Please design the segment between knuckle and middle joint of a prosthetic index finger. It is seen bare and touched all day. Datum: x along the knuckle axis, z to the fingertip, y to the back of the hand.

- Knuckle: a drum 13 mm across and 10 mm wide, with a worm barrel behind it up to z 7. A fixed cover lies on its −x side to x −7.8. The segment turns 90 degrees round both.
- Steel drive lever on the +x side: x 5.1 to 6.8 at the root, then x 1.0 to 3.6, up to z 21.9. That part is a wedge: its front lies at y −2.2, and its back slants by 12 degrees, from 6.0 mm wide at z 12.4 to 4.4 mm at the top. It has M1.6 threads at z 15.3 and 19.7. Behind its eye, 7.6 mm across, the knuckle has a stop for the straight finger, up to z 7.
- Middle joint: parallel axis at z 39.5, a 2 mm pin, a fork 4.8 mm wide that bends 99 degrees.
- Link: 1 mm thick at x 0, from y 2.6, z 5.0 to y −4.1, z 42.7 when straight.

Worst load: 50 N on the fingertip, 38 mm beyond the middle joint, where the link's arm is 3.5 mm. 300 a year.

Three hundred a year of a hollow, tapered shape with pockets from every side suits sintered nylon, reamed at the joint and filed in the lever's pocket.

- The root is 15.6 mm wide, to cover the lever and lie flush with the gear cover. The top narrows to about 10.6 mm.
- The lever's pocket follows its wedge, so the nylon takes the torque on its faces. The worst load turns the segment on the lever with 50 × 60 = 3000 Nmm. On a lever that ends round at z 21.9, the two flat faces bear against each other only from z 12.4 to 19.7, 2.5 mm wide: the pressure peaks at 6 × 3000 / (2.5 × 7.3²) = 135 MPa, far more than the nylon stands. The pocket therefore runs on along the same slant, for a lever that ends square at z 27, which brings the peak to 6 × 3000 / (2.5 × 14.6²) = 34 MPa. I ask the lever's designer to lengthen it so; it is then 2.9 mm wide at its end. With the short lever the peak stays at 135 MPa. Sintering scatters by some 0.2 mm across such a pocket, so with a play of 0.05 mm a side it could jam or rattle. It is drawn 0.1 mm a side tighter than the lever instead, and filed until the lever fits and the screws line up; it ends at z 27.5, to leave the file room. An oval recess outside seats a steel plate under the two screws.
- A 2.2 mm channel lets the link swing. It opens into a window 5.2 mm wide from z 29 upward, which also takes the fork.
- At the joint, 50 × 38 / 3.5 gives about 540 N. A bare 2 mm pin in two 2.7 mm cheeks would press the nylon with 50 MPa, more than it stands. The holes are therefore 3.5 mm, for glued metal bushes 2.6 mm long, which brings it to 30 MPa.
- Behind the joint a shoulder supports the straight end segment and shares that push.

The part in build123d (millimetres):

```python
"""Index first segment."""

import math
from collections import namedtuple
from build123d import *

CUT, KEEP = Mode.SUBTRACT, Mode.INTERSECT
X = Vector(1, 0, 0)
Y = Vector(0, 1, 0)
M16_CLEAR = 1.8
PIN_D = 2.0
GAP = 0.1
LEAD_IN = 0.6
MODULE = 0.5
TEETH = 20
WORM_PITCH_D = 6.0
CENTRES = (TEETH * MODULE + WORM_PITCH_D) / 2
BLOCK = 5.0
BLOCK_TOP = 7.0
DRUM_R = 6.5
GEAR_BEVEL = 1.9
SEAT_Y = CENTRES - BLOCK
ANCHOR = (2.6, 5.0)
Width = namedtuple("Width", "name drum root lever plate crank saw")
WIDE, NARROW = Width("Wide", 5.0, 7.8, 6.8, 17.5, 9.0, (-2.0, 8.2)), Width("Narrow", 4.0, 7.3, 6.3, 16.0, 8.3, (-2.3, 7.8))
Finger = namedtuple("Finger", "name width at fan bend first end window")
INDEX = Finger("Index", WIDE, (-18.6, 0.0, 122.3), 0.0, 3.5, 39.5, 39.0, 10.5)
RING = Finger("Ring", NARROW, (14.3, 3.5, 117.2), 5.0, 10.0, 34.5, 38.5, 8.2)
CHEEK_R, THROAT_Z, NOSE_R, NOSE_HALF, FACET_R, CHANNEL_W = 6.3, 5.3, 4.6, 5.3, 1.5, 2.2
HUB_CAP_R, LIP_END = 4.2, -1.5  # the cheek ends in a round cap over the lever's eye and a lip in front of it
WINDOW_HALF, JOINT_BUSH_D = 2.6, 3.5  # a bush in each cheek spreads the joint pin's load in the nylon
FORK_R = 3.2
CRANK = 5.2
CRANK_ANGLE = 38
LEVER_R = 3.8
LEVER_W = 4.4
LEVER_PAD = (1.0, 3.6)
LEVER_END, FILE_ROOM, FILED = 27.0, 0.5, 0.1  # the lever's square end, the pocket's room beyond it, and the nylon left on each side to be filed
CRANK_Z = 7.8
SLIP = 12  # the first segment slips on along the link, so many degrees off its own axis
PLATE_L = 9.4
PLATE_W = 4.8
PLATE_PITCH = 4.4
PLATE_X = 5.0
DIMPLE_D, DIMPLE_AT = 1.0, (3.0, -4.8, 18.0)  # a pair in the ring finger's palm face


def polar(r, degrees):
    return r * math.cos(math.radians(degrees)), r * math.sin(math.radians(degrees))


def boss(at, way, d, length, mode=Mode.ADD):
    add(Solid.make_cylinder(d / 2, length, Plane(at, z_dir=way)), mode=mode)


def hole(at, way, d, depth, sink=0.0, point=False):
    """A hole from at along way, with a 90 degree countersink or a drill point."""
    boss(at, way, d, depth, CUT)
    if sink:
        add(Solid.make_cone(sink / 2, d / 2, (sink - d) / 2, Plane(at, z_dir=way)), mode=CUT)
    if point:
        add(Solid.make_cone(d / 2, 0, d / 2 * math.tan(math.radians(20)), Plane(Vector(at) + way * depth, z_dir=way)), mode=CUT)


def outline(*points, mode=Mode.ADD):
    turn = sum(a[0] * b[1] - a[1] * b[0] for a, b in zip(points, points[1:] + points[:1]))
    Polygon(*(points if turn > 0 else points[::-1]), align=None, mode=mode)


def panel(us, vs, r=0.0, mode=Mode.ADD):
    with Locations((sum(us) / 2, sum(vs) / 2)):
        RectangleRounded(us[1] - us[0], vs[1] - vs[0], r, mode=mode) if r else Rectangle(us[1] - us[0], vs[1] - vs[0], mode=mode)


def corners(sketch, *places):
    return [sketch.vertices().sort_by_distance((*p, 0))[0] for p in places]


def turned(profile):
    """A piece of revolution about Z from (diameter, z) corners."""
    with BuildPart() as part:
        with BuildSketch(Plane.XZ):
            outline(*[(d / 2, z) for d, z in profile])
        revolve(axis=Axis.Z)
    return part.part


def chamfered(d, z0, z1, edge):
    """The corners of a round from z0 to z1 with both edges broken."""
    return [(d - 2 * edge, z0), (d, z0 + edge), (d, z1 - edge), (d - 2 * edge, z1)]


def rod(profile):
    return turned([(0, profile[0][1]), *profile, (0, profile[-1][1])])


def flow(rows, count):
    """Rows at even steps, on curves that pass through the given ones and never overshoot them."""
    steps = [math.hypot(b[0] - a[0], max(abs(v - u) for u, v in zip(a[1:5], b[1:5]))) for a, b in zip(rows, rows[1:])]
    rates = [[(v - u) / h for u, v in zip(a, b)] for a, b, h in zip(rows, rows[1:], steps)]
    slopes = [rates[0], *([2 * p * q / (p + q) if p * q > 0 else 0 for p, q in zip(a, b)] for a, b in zip(rates, rates[1:])), rates[-1]]
    out = []
    for i in range(count):
        s, k = i * sum(steps) / (count - 1), 0
        while k < len(steps) - 1 and s > steps[k]:
            s, k = s - steps[k], k + 1
        t, h = s / steps[k], steps[k]
        out.append([(1 + 2 * t) * (1 - t) ** 2 * a + t * (1 - t) ** 2 * h * p + t * t * (3 - 2 * t) * b + t * t * (t - 1) * h * q
                    for a, b, p, q in zip(rows[k], rows[k + 1], slopes[k], slopes[k + 1])])
    return out


def crank(bend):
    return polar(CRANK, 180 - CRANK_ANGLE + bend)


def link_length(f):
    return math.dist(ANCHOR, (crank(0)[0], f.first + crank(0)[1]))


def middle_bend(f, bend):
    """The middle joint's angle that the crossed four-bar gives at that knuckle angle."""
    y, z = (a - j for a, j in zip(ANCHOR, polar(f.first, 90 + bend)))
    reach = math.hypot(y, z)
    spread = math.acos((CRANK**2 + reach**2 - link_length(f) ** 2) / (2 * CRANK * reach))
    return (math.degrees(math.atan2(z, y) - spread) + CRANK_ANGLE - bend) % 360 - 180


SIDEWAYS = Plane.YZ.location


def gear_dome(w, play=0.0):
    d, top = 2 * (DRUM_R + play), -w.root - play / 2
    return SIDEWAYS * rod([*chamfered(d, top, 0, GEAR_BEVEL)[:2], (d, -w.drum)])


def plate_screws(w):
    return w.plate - PLATE_PITCH / 2, w.plate + PLATE_PITCH / 2


def lever_side(w, play):
    """A wedge: its back edge slants the way the first segment slips on, so that both edges bear in the nylon."""
    top, half, slant = plate_screws(w)[1], LEVER_W / 2 + play, math.tan(math.radians(SLIP))
    y, z = polar(half, SLIP)
    root, end = y + (top + z) * slant, LEVER_END + FILE_ROOM
    with BuildSketch(Plane.YZ) as side:
        outline((-half, end), (root - end * slant, end), (root, 0), (-half, 0))
    return side.sketch


def lever_front(w, play):
    """All that lies inside the lever's outer face."""
    outer, knee = w.lever + play, w.crank + 2 * play
    with BuildSketch(Plane.XZ) as front:
        outline((0, -9), (outer, -9), (outer, knee), (LEVER_PAD[1], knee + outer - LEVER_PAD[1]), (LEVER_PAD[1], 30), (0, 30))
    return front.sketch


def lever_room(w):
    with BuildPart() as part:
        extrude(lever_side(w, -FILED), amount=9, dir=X)  # tighter than the lever, and filed to it
        extrude(lever_front(w, GAP), amount=9, both=True, mode=KEEP)
    return part.part


f = INDEX

w, top = f.width, f.first
# height, half width, half the flat palm face, half depth, depth of the bevels, radius of the back's edges
rows = [(-7, w.root, w.drum + 0.5, 6.5, 2.0, 2.0), (w.crank, w.root, w.drum + 0.3, 6.5, 2.0, 2.0), (w.plate, 6.6, w.drum - 0.6, 5.9, 2.4, 3.2),
        (top - 5, NOSE_HALF + 0.1, 3.1, 5.1, 2.4, 3.8), (top + 5, NOSE_HALF - 0.1, 2.9, 4.9, 2.4, 3.8)]
throat = BLOCK_TOP + 0.3
with BuildPart() as part:
    for z, half, flat, deep, facet, back in flow(rows, 15):
        with BuildSketch(Plane.XY.offset(z)) as section:
            outline((flat, -deep), (half, facet - deep), (half, deep), (-half, deep), (-half, facet - deep), (-flat, -deep))
            fillet(section.vertices().group_by(Axis.Y)[-1], back)
            fillet(corners(section, (half, facet - deep), (-half, facet - deep)), FACET_R)
    loft()
    with BuildSketch(Plane.YZ):  # round ends about both joints, and behind the upper one a shoulder that the straight end segment stands on
        panel((-9, 9), (-9, top + 9))
        Circle(CHEEK_R, mode=CUT)
        with Locations((0, top)):
            Circle(NOSE_R, mode=CUT)
        (y0, z0), (y1, z1) = polar(CHEEK_R, -10), polar(NOSE_R, 10)
        outline((y0, z0), (8, 9), (8, top + NOSE_R), (0, top + NOSE_R), (-y1, top + z1), (-8, 9), (-y0, z0), mode=CUT)
    extrude(amount=9, both=True, mode=CUT)
    with BuildSketch(Plane.YZ.offset(-w.drum - 0.2)):  # fork over the drum
        outline((-9, -9), (9, -9), (9, throat), (-2, throat), (-4.8, THROAT_Z), (-9, THROAT_Z))
    extrude(amount=2 * w.drum + 0.4, mode=CUT)
    with BuildSketch(Plane.XY):  # the bevel runs on round the cheek
        outline((w.drum - 0.2, 7.4), (w.root + 0.6, 3.8), (w.root + 0.6, 7.4))
    revolve(axis=Axis((0, 0, 0), -X), revolution_arc=180, mode=CUT)
    add(gear_dome(w, 0.3), mode=CUT)
    with BuildSketch(Plane.YZ):  # the other cheek ends over the gear cover, and clears the worm's barrel
        outline((-9, -9), (9, -9), (9, throat), (SEAT_Y - 0.3, throat), (SEAT_Y - 0.3, THROAT_Z), (-9, THROAT_Z))
    extrude(amount=-9, mode=CUT)
    add(lever_room(w), mode=CUT)
    with BuildSketch(Plane.YZ):  # room for the lever's eye and the knuckle's stop
        outline((-9, -9), (9, -9), (9, throat), (0, throat), (-LEVER_W / 2, CRANK_Z + 0.4), (-LEVER_R - GAP, 0.8), (-LEVER_R - GAP, LIP_END), (-9, LIP_END))
    extrude(amount=w.lever + GAP, mode=CUT)
    with BuildSketch(Plane.YZ.offset(w.lever - 0.3)):  # the cheek ends while it has its full wall
        outline((-9, -9), (9, -9), (9, throat), (HUB_CAP_R, throat), (HUB_CAP_R, 0), (0, 0), (0, LIP_END), (-9, LIP_END))
        Circle(HUB_CAP_R, mode=CUT)
    extrude(amount=9, mode=CUT)
    with BuildSketch(Plane.YZ):  # channel for the link
        outline((-2.6, 5), (5.5, 5), (5.5, 8), (3.4, top - f.window + 1), (-4.5, top - f.window + 1))
    extrude(amount=CHANNEL_W / 2, both=True, mode=CUT)
    with BuildSketch(Plane.YZ):  # window
        panel((-9, FORK_R + 0.3), (top - f.window, top + 9))
    extrude(amount=WINDOW_HALF, both=True, mode=CUT)
    with BuildSketch(Plane.YZ.offset(PLATE_X)):
        with Locations((0, w.plate)):
            SlotOverall(PLATE_L + 0.4, PLATE_W + 0.4, 90)
    extrude(amount=4, mode=CUT)
    for z in plate_screws(w):
        hole((0, 0, z), X, M16_CLEAR, 9)
    if f is RING:
        for side in (-1, 1):
            hole((side * DIMPLE_AT[0], *DIMPLE_AT[1:]), -Y, DIMPLE_D, 9)
    for side in (-1, 1):
        hole((side * (NOSE_HALF + GAP), 0, top), X * -side, JOINT_BUSH_D, NOSE_HALF, JOINT_BUSH_D + LEAD_IN)
    y, z = crank(middle_bend(f, f.bend))
    hole((0, y, top + z), -X, PIN_D + 0.4, 9)  # lets the link's pin pass

result = part.part
```
